A propeller shaft runs in two ball bearings. At its inner end something must keep the shaft from being pulled out by the propeller.

- The end bearing's inner ring has a 25 mm bore and a 32 mm outside diameter, and turns with the shaft. Its outer ring stands still and begins at 32.6 mm diameter, level with the inner one.
- The shaft ends 0.5 mm inside the ring's face and has an M8 thread 16 mm deep.
- The propeller pulls with up to 640 N. On other motors the same part only holds the rotor's weight.
- It must clamp the inner ring firmly and never touch the outer one.
- The motor is air-cooled, so damp reaches this place.
- It comes off when bearings are changed.

Please plan for 1,800 a year.

A thick washer under an M8 screw does this. Because the shaft stops 0.5 mm short, the washer lands on the bearing's inner ring and not on the shaft, so the screw's force clamps the ring.

The outside diameter is 30.5 mm. It covers about three quarters of the 32 mm inner ring's face and, when centred, stays 1.05 mm clear of the standing one all round. The contact area is π/4 × (30.5² - 25²) = 240 mm², so 640 N adds only about 3 MPa. The bore is 9 mm, a normal clearance for M8.

That clearance lets the washer sit 0.5 mm off centre, and 0.62 mm on a screw at its low limit of 7.76 mm. A 31.5 mm washer would cover more of the inner ring, but has only 0.55 mm of gap when centred, so it could touch the outer ring. At 30.5 mm, 0.43 mm of gap is left even then.

It is 6 mm thick, since it must carry the force from a 14 mm screw head out across the 25 mm bore without dishing. With an M8 × 20 screw, 13.5 mm of thread engages, within the 16 mm available.

It is turned from 303 stainless bar, which cuts freely and needs no coating in the damp. Both faces are alike, so it fits either way round.

The part in FreeCAD (millimetres):

```python
"""Retainer."""

import FreeCAD as App
import Part
from FreeCAD import Vector

RETAINER_D = 30.5  # clears the bearing's outer ring even when it sits off centre on its screw
RETAINER_T = 6
CLEAR = {3: 3.4, 4: 4.5, 5: 5.5, 6: 6.6, 8: 9, 10: 11}

RETAINER = (RETAINER_D, CLEAR[8], 0, RETAINER_T)


def bush(d, bore, start, end):
    base = Vector(0, 0, start)
    outside = Part.makeCylinder(d / 2, end - start, base)
    return outside.cut(Part.makeCylinder(bore / 2, end - start, base))


result = bush(*RETAINER)
Part.show(result)
```
